Design the disc and hub that spin round work at up to 5,331 rpm. Heights in mm from the shaft's tip, up positive.

- Shaft: 4.989 to 4.994 across; two flats 0.5 deep, from 0 to −6, at ±60 degrees. The motor's front is at −12.7.
- Fixed housing round the hub: bore 10.7 from −10.95 to −6.45, 24 up to 13.55, 26.8 up to its top at 20.05. A key can reach each flat between −6 and 2.
- Bearing: bore 17, from 14.5 to 19.5; inner ring 19.9 outside, turning with the hub.
- Work: 54 across, centred within 0.5. Up to 6 thick it lies loose; taller work has an M6 screw, 6.3 shank for 7, reaching 18 below its seat. Trays of 90 need support to the edge.

Loads: 0.543 N m, and 23 N sideways at 49. Top below 52. Yearly: 25.

Bore and bearing journal must share an axis, so this is one piece of 6061-T6, with both turned in one chucking.

The bore is 5 mm H7, blind and 11.5 mm deep; its flat floor stands on the shaft's tip. A 9.5 mm nose carries it down through the housing's 10.7 mm bore. Without the nose the grip would be 5.7 mm. Two tapped M3 holes face the flats.

The journal is 17.004 to 17.016 mm, a press fit, under a 19 mm shoulder that touches only the inner ring. Below it the hub drops to 16 mm, so the bearing slides on freely until the last few millimetres.

The disc is 101.6 mm across with a 3.8 mm rim. Its recess, 54.6 mm across, centres work within 0.3 mm. It is as deep as the rim is thick, so a 5 mm boss backs it. The M6 thread starts under a 6.35 mm mouth, and 4.2 mm of metal separates its drilled hole from the bore.

The part in CadQuery (millimetres):

```python
"""Platter. Here z = 0 is the nose's lower end, so the shaft's tip, the brief's zero, is at z = 11.5."""

import math
import cadquery as cq

EDGE_BREAK, DEBURR = 0.4, 0.2
DRILL_POINT = 118
PLATTER_D, PLATTER_H, RIM_T = 101.6, 44.0, 3.8
RECESS_D, RECESS_DEPTH, RECESS_R = 54.6, 3.8, 0.4
CENTRE_HOLE_D = 6.35
CENTRE_HOLE_L = 8.0
M6, M6_PITCH, ARBOR_TAP_DEPTH, ARBOR_DRILL_DEPTH = 6.0, 1.0, 20.0, 23.0  # under the mouth, for the work's screw or arbor
BOSS_D, BOSS_H = 63.5, 5.0  # backs the recess, with a 45 degree flank
SHOULDER_D, SHOULDER_Z, HUB_FILLET = 19.0, 31.0, 3.0
JOURNAL_D, JOURNAL_LEAD = 17.01, 1.0  # a press fit in the steady bearing
HUB_D = 16.0
NOSE_D, NOSE_L = 9.5, 5.8  # reaches down through the steady housing's spigot for a longer grip
BORE_D, BORE_L = 5.0, 11.5  # reamed H7 and blind: its flat floor stands on the shaft's tip and sets the height
RUN_OUT_D, RUN_OUT_L = 5.3, 0.8  # for the reamer
LEAD_IN = 0.3
M3 = 3.0
SET_SCREW_Z, SET_SCREW_ANGLES = 8.8, (-60, 60)
STEADY_W = 5.0
JOURNAL_Z = SHOULDER_Z - STEADY_W
RIM_Z = PLATTER_H - RIM_T
BOSS_Z = RIM_Z - BOSS_H
RECESS_Z = PLATTER_H - RECESS_DEPTH


def drill_tip(d):
    """Height of a twist drill's point."""
    return d / 2 / math.tan(math.radians(DRILL_POINT / 2))


def drilling(d, depth):
    """A drilled hole down from the recess's floor, with its point."""
    return (
        cq.Workplane("XZ", origin=(0, 0, RECESS_Z))
        .polyline([(0, 0), (d / 2, 0), (d / 2, -depth), (0, -depth - drill_tip(d))])
        .close()
        .revolve(360, (0, 0, 0), (0, 1, 0))
    )


def rings(*points):
    """Picks the circular edges that pass through those (radius, z) points."""
    return lambda e: any(math.dist((e.radius(), e.Center().z), p) < 1e-3 for p in points)


core_d = M6 - M6_PITCH
bore_mouth, nose_end, hub_end, shoulder = (BORE_D / 2, 0), (NOSE_D / 2, 0), (HUB_D / 2, NOSE_L), (SHOULDER_D / 2, SHOULDER_Z)
hub_root, rim_under, rim_top = (SHOULDER_D / 2, BOSS_Z), (PLATTER_D / 2, RIM_Z), (PLATTER_D / 2, PLATTER_H)
recess_lip, recess_root = (RECESS_D / 2, PLATTER_H), (RECESS_D / 2, RECESS_Z)
section = [
    bore_mouth, nose_end, (NOSE_D / 2, NOSE_L), hub_end, (HUB_D / 2, JOURNAL_Z - JOURNAL_LEAD), (JOURNAL_D / 2, JOURNAL_Z),
    (JOURNAL_D / 2, SHOULDER_Z), shoulder, hub_root, (BOSS_D / 2, BOSS_Z), (BOSS_D / 2 + BOSS_H, RIM_Z),
    rim_under, rim_top, recess_lip, recess_root, (0, RECESS_Z), (0, BORE_L), (BORE_D / 2, BORE_L),
]
platter = (
    cq.Workplane("XZ")
    .polyline(section)
    .close()
    .revolve(360, (0, 0, 0), (0, 1, 0))
    .edges("%CIRCLE").filter(rings(hub_root)).fillet(HUB_FILLET)
    .edges("%CIRCLE").filter(rings(recess_root)).fillet(RECESS_R)
    .edges("%CIRCLE").filter(rings(nose_end, hub_end, rim_under, rim_top)).chamfer(EDGE_BREAK)
    .edges("%CIRCLE").filter(rings(bore_mouth, recess_lip)).chamfer(LEAD_IN)
)

run_out = cq.Workplane("XY", origin=(0, 0, BORE_L)).circle(RUN_OUT_D / 2).extrude(-RUN_OUT_L)
arbor_thread = cq.Workplane("XY", origin=(0, 0, RECESS_Z)).circle(M6 / 2).extrude(-ARBOR_TAP_DEPTH)
platter = (
    platter.cut(run_out)
    .cut(drilling(CENTRE_HOLE_D, CENTRE_HOLE_L))
    .edges("%CIRCLE").filter(rings((CENTRE_HOLE_D / 2, RECESS_Z))).chamfer(DEBURR)
    .cut(arbor_thread)
    .cut(drilling(core_d, ARBOR_DRILL_DEPTH))
)

set_screw = (
    cq.Workplane("XY", origin=(0, 0, SET_SCREW_Z))
    .polyline([(0, 0), (HUB_D / 2, 0), (HUB_D / 2, M3 / 2 + LEAD_IN), (HUB_D / 2 - LEAD_IN, M3 / 2), (0, M3 / 2)])
    .close()
    .revolve(360, (0, 0, 0), (1, 0, 0))
)
for angle in SET_SCREW_ANGLES:
    platter = platter.cut(set_screw.rotate((0, 0, 0), (0, 0, 1), angle))

result = platter
```
